At a robot's elbow a coil of water tube lies round a drum. This part hangs the drum on the elbow housing. The datum is the elbow axis, x forward and z up.

The housing offers two bosses, 20 mm across, with M8 threads at x = −10 and 70, z = 161. A motor on the elbow axis ends 5 mm behind the plane of their faces. On the outer side come:

- the drum, with five 6.6 mm holes on a 128 mm circle, the first at (55.4, 32);
- a hub on the axis, held by one M6 screw;
- a tube clamp centred at (54, 130.5), with two M5 screws 20 mm apart across the tube, which there leans back 30° from vertical.

Together they weigh about 3 kg, and the arm shakes them at up to 2 g. The place is wet. Volume: 300 a year.

Only 5 mm separates the bosses' plane from the motor's end, so nothing thick can stand behind the part. A flat plate lies in front of the motor and hangs from the two bosses above it.

It is 304 sheet, 5 mm thick, which needs no paint in a wet place and gives the hub's M6 screw and the clamp's M5 screws threads without nuts. Shaken sideways at 2 g, the load bends it with 3 × 2 × 9.81 × 0.161 = 9.5 N m. The plate's own 1.4 kg, centred 115 mm below the bosses, adds 1.4 × 2 × 9.81 × 0.115 = 3.2 N m. Only the two bosses hold the plate, so no more than 2 × 20 = 40 mm of its width is counted: the stress is 12 700 / (40 × 5² / 6) = 76 MPa, and 304 yields at about 210 MPa.

The outline follows the holes. It is 148 to 155 mm wide round the drum's screws, with 30 mm corners, and rises past the clamp to the two 9 mm holes for the M8 screws.

The laser cuts the shape, and the M5 and M6 threads are tapped in a jig.

The part in build123d (millimetres):

```python
"""Elbow carrier."""

import math
from collections import namedtuple
from build123d import *

PX = (1, 0, 0)
PY = (0, 1, 0)
NY = (0, -1, 0)
NZ = (0, 0, -1)
CUT = Mode.SUBTRACT
Holes = namedtuple("Holes", "out points d depth tapped sink_d sink fine", defaults=(False, 0, 0, 0))  # out: the way the face looks; fine: the pitch, if not coarse


def seat(at, out):
    """The plane of a face that lies at a point and looks one way."""
    return Plane(at, x_dir=PY if abs(out[0]) == 1 else PX, z_dir=out)


def polar(r, angle):
    return r * math.cos(math.radians(angle)), r * math.sin(math.radians(angle))


def ring(pcd, count, start=0):
    return [polar(pcd / 2, start + 360 * k / count) for k in range(count)]


def holes(at, out, pattern, *sizes):
    return Holes(out, [tuple(seat(at, out).from_local_coords(p)) for p in pattern], *sizes)


PITCH = {3: 0.5, 4: 0.7, 5: 0.8, 6: 1, 8: 1.25, 10: 1.5, 12: 1.75, 16: 2}
CLEAR = {3: 3.4, 4: 4.5, 5: 5.5, 6: 6.6, 8: 9, 10: 11, 12: 13, 16: 18}
ORIGIN = (0, 0, 0)
CLAMP_PITCH = 20
COIL_R = 112
COIL_DRUM_T = 1.5
COIL_DRUM_HOLES = holes(ORIGIN, NZ, ring(128, 5, 30), CLEAR[6], COIL_DRUM_T)
ELBOW_CARRIER_Y, ELBOW_CARRIER_T, ELBOW_COIL_END, ELBOW_CLAMP = 155, 5, 30, 86  # where the elbow's coil ends, and how far on it is clamped
ELBOW_CARRIER = [(-74, -74, 30), (74, -74, 30), (88, 176, 10), (-28, 176, 10), (-74, 50, 30)]  # x, z, radius
ELBOW_CARRIER_THREADS = Holes(PY, [(x, ELBOW_CARRIER_Y, 161) for x in (-10, 70)], 8, 20, True)


def outline(plane, corners):
    """A sketch through corners (u, v, radius)."""
    with BuildSketch(plane) as sketch:
        with BuildLine():
            Polyline([c[:2] for c in corners], close=True)
        make_face()
        for u, v, *r in corners:
            if r and r[0]:
                fillet(sketch.vertices().sort_by_distance((u, v, 0))[0], r[0])
    return sketch.sketch


def slab(plane, corners, amount, mode=Mode.ADD):
    return extrude(outline(plane, corners), amount, dir=plane.z_dir, mode=mode)


def at_y(y):
    """Sketches in x and z at this y; it looks toward -y."""
    return Plane.XZ.offset(-y)


def pin(at, out, d, length, end_d=None):
    plane = Plane(at, z_dir=Vector(out) * length)
    return Solid.make_cylinder(d / 2, abs(length), plane) if end_d is None else Solid.make_cone(d / 2, end_d / 2, abs(length), plane)


def pitch_of(h):
    return h.fine or PITCH[h.d]


def drill(*patterns):
    """Plain, counterbored and tapped holes; a tap's drill goes three pitches deeper."""
    for h in patterns:
        steps = [(h.d, h.depth)] + ([(h.sink_d, h.sink)] if h.sink else []) + ([(h.d - pitch_of(h), h.depth + 3 * pitch_of(h))] if h.tapped else [])
        for d, depth in steps:
            add([pin(p, h.out, d, -depth) for p in h.points], mode=CUT)


def spots(frame, pattern):
    return [tuple((frame * Pos(*p)).position) for p in pattern]


CLAMP_SCREWS = [(0, -CLAMP_PITCH / 2), (0, CLAMP_PITCH / 2)]
ELBOW_DRUM_AT = seat((0, ELBOW_CARRIER_Y + ELBOW_CARRIER_T, 0), PY).location
ELBOW_CLAMP_AT = ELBOW_DRUM_AT * Rot(0, 0, -ELBOW_COIL_END) * Pos(COIL_R, -ELBOW_CLAMP) * Rot(0, 0, 90)
ELBOW_CARRIER_HOLES = [Holes(NY, ELBOW_CARRIER_THREADS.points, CLEAR[8], ELBOW_CARRIER_T), Holes(PY, spots(ELBOW_DRUM_AT, COIL_DRUM_HOLES.points), CLEAR[6], ELBOW_CARRIER_T),
                       Holes(PY, spots(ELBOW_CLAMP_AT, CLAMP_SCREWS), 5, ELBOW_CARRIER_T, True), Holes(PY, [tuple(ELBOW_DRUM_AT.position)], 6, ELBOW_CARRIER_T, True)]

with BuildPart() as carrier:
    slab(at_y(ELBOW_CARRIER_Y + ELBOW_CARRIER_T), ELBOW_CARRIER, ELBOW_CARRIER_T)
    drill(*ELBOW_CARRIER_HOLES)

result = carrier.part
```
